When a spraying drone is folded for the road, each front arm lies beside the body and must not swing out over bumps. This part holds it there.

- Arm: carbon tube, 40 mm outside, parallel to a frame rail, its axis 60.5 mm outboard of the rail's face and level with the rail's mid-height.
- The arm swings in level about an upright hinge 141 mm ahead of the part.
- With its motor and propeller the arm weighs about 2 kg, centred about 0.5 m from the hinge.
- Rail: closed aluminium box, 54 mm high and 20 mm wide with a 2 mm wall. Only the outer face can be reached.
- The user pushes the arm in and pulls it out by hand, several times a day, without touching the part.
- It must not scratch the tube.
- Sun, spray chemicals, 0 to 40 °C.
- 1,000 a year.

Holding and letting go without a catch calls for a springy jaw, so I mould the part in PA6, which bends repeatedly and is kind to the tube. It is a black grade stabilised against sunlight, as plain PA6 turns brittle outdoors.

The jaws are 6 mm thick and 18 mm wide, with 0.1 mm of play round the tube. They wrap 240 degrees and end in round lips. The mouth is 34.0 mm wide, so each jaw spreads by 3.0 mm to let the 40 mm tube pass.

That takes about 67 N a jaw in damp nylon (1,400 MPa), and with friction of 0.25 at the lips the tube comes out at about 60 N. This is enough for the road: half a g sideways, the usual figure for securing loads, pulls at the clip with 2 x 4.9 x 0.5 / 0.141 = 35 N, the hinge's own friction left aside. Jaws 4 mm thick would let go at about 20 N. The 60 N are still only some 16 N for a hand at the motor, and strain the nylon by under 2%.

The jaws stand 60.5 mm out on two legs about 3 mm thick, which taper together from a 20 mm foot to a 12 mm neck. The hollow between them avoids a thick lump that would sink in the mould. The jaws themselves are thick for nylon, so the mould is filled at their root and cools for longer, which matters little at 1,000 a year. The whole outline is constant along the arm, apart from the foot's two ears, so the mould opens that way with 0.7 degrees of draft, and 0.5 on the foot. The screw holes lie across it and are drilled afterwards.

Two M4 screws, 28 mm apart in the ears, go into rivet nuts, since the rail is closed behind.

The part in FreeCAD (millimetres):

```python
"""Arm clip. A nylon clip on the rail (z outward, x along it) whose jaws snap round the folded front arm."""

import math
import FreeCAD as App
import Part
from FreeCAD import Vector

CLEAR = {3: 3.4, 4: 4.5, 5: 5.5, 6: 6.6}
DOWN = Vector(0, 0, -1)
SIDES = (1, -1)


def polar(r, degrees):
    return r * math.cos(math.radians(degrees)), r * math.sin(math.radians(degrees))


def closed(half):
    """A whole outline from its +x half."""
    return [*half, *((-x, y) for x, y in reversed(half))]


PLATE_T = 3
RAIL_W = 20
RAIL_H = 54
RAIL_X = 126
Z_DECK = 326
Z_RAIL = Z_DECK + PLATE_T
PIN_Y = 11
FRONT_PIN = (185.5, -183, Z_RAIL + RAIL_H / 2)
TUBE_D = 40
CLIP_Y = -42
CLIP_W = 18
CLIP_WALL = 4  # the foot
CLIP_JAW = 6  # each jaw spreads 3.0 under 67 N; at 4 thick the arm would come out on the road
CLIP_WRAP = 240
CLIP_EAR = 10
CLIP_FOOT, CLIP_NECK, CLIP_WEB = 20, 12, 3

CLIP_SCREWS = [CLIP_Y + s * (CLIP_W + CLIP_EAR) / 2 for s in SIDES]
CLIP_REACH = FRONT_PIN[0] + PIN_Y - RAIL_X - RAIL_W / 2
CLIP_R = TUBE_D / 2 + 0.1 + CLIP_JAW / 2
CLIP_HOLES = [Part.makeCylinder(CLEAR[4] / 2, CLIP_WALL + 1, Vector(y - CLIP_Y, 0, CLIP_WALL), DOWN) for y in CLIP_SCREWS]


def trapezoid(x, bottom, top, inset):
    """A symmetrical outline at x, from its lower and upper +y corners, with all sides moved in by inset."""
    (y0, z0), (y1, z1) = bottom, top
    slope = (y0 - y1) / (z1 - z0)
    half = [(y0 - slope * (z - z0) - inset * math.hypot(1, slope), z) for z in (z0 + inset, z1 - inset)]
    points = [Vector(x, y, z) for y, z in closed(half)]
    return Part.makePolygon(points + points[:1])


def jaw_outline(x, inset):
    """The outline of the neck and jaws at x, with all sides moved in by inset."""
    neck = CLIP_REACH - CLIP_R
    outer = CLIP_R + CLIP_JAW / 2 - inset
    inner = CLIP_R - CLIP_JAW / 2 + inset
    tip = CLIP_WRAP / 2 - 90

    # where the side of the neck runs into the outside of the jaw
    lean = math.atan2((CLIP_FOOT - CLIP_NECK) / 2, neck - 1)
    reach = CLIP_FOOT / 2 * math.cos(lean) + (1 - CLIP_REACH) * math.sin(lean) - inset
    join = math.degrees(lean - math.acos(reach / outer))

    def at(r, degrees):
        y, z = polar(r, degrees)
        return Vector(x, y, CLIP_REACH + z)

    def opposite(p):
        return Vector(p.x, -p.y, p.z)

    foot = Vector(x, CLIP_FOOT / 2 - inset * (math.tan(lean) + 1 / math.cos(lean)), 1 + inset)
    root = at(outer, join)
    side = at(outer, (join + tip) / 2)
    tip_out = at(outer, tip)
    tip_end = at(CLIP_R, tip) + Vector(0, *polar(CLIP_JAW / 2 - inset, tip + 90))
    tip_in = at(inner, tip)

    return Part.Wire([
        Part.LineSegment(foot, root).toShape(),
        Part.Arc(root, side, tip_out).toShape(),
        Part.Arc(tip_out, tip_end, tip_in).toShape(),
        Part.Arc(tip_in, at(inner, -90), opposite(tip_in)).toShape(),
        Part.Arc(opposite(tip_in), opposite(tip_end), opposite(tip_out)).toShape(),
        Part.Arc(opposite(tip_out), opposite(side), opposite(root)).toShape(),
        Part.LineSegment(opposite(root), opposite(foot)).toShape(),
        Part.LineSegment(opposite(foot), foot).toShape(),
    ])


def drafted(outline, length, taper):
    """The two halves of an outline drawn out to length each way along x, with draft."""
    inset = length * math.tan(math.radians(taper))
    return [Part.makeLoft([outline(0, 0), outline(s * length, inset)], True, True) for s in SIDES]


def clip_moulding():
    neck = CLIP_REACH - CLIP_R

    def window(x, inset):
        return trapezoid(
            x,
            (CLIP_FOOT / 2 - CLIP_WEB - 0.5, CLIP_WALL),
            (CLIP_NECK / 2 - CLIP_WEB, neck - CLIP_JAW / 2),
            inset,
        )

    def plate(x, inset):
        half = (CLIP_FOOT + 1) / 2
        return trapezoid(x, (half, 0), (half, CLIP_WALL), inset)

    jaws = drafted(jaw_outline, CLIP_W / 2, 0.7)
    windows = drafted(window, CLIP_W / 2, -0.7)  # opens outward
    right, left = [jaw.cut(opening) for jaw, opening in zip(jaws, windows)]
    body = right.fuse(left).removeSplitter()

    right, left = drafted(plate, CLIP_W / 2 + CLIP_EAR + 1, 0.5)
    foot = right.fuse(left).removeSplitter()
    return body.fuse(foot).removeSplitter()


result = clip_moulding().cut(CLIP_HOLES).removeSplitter()
Part.show(result)
```
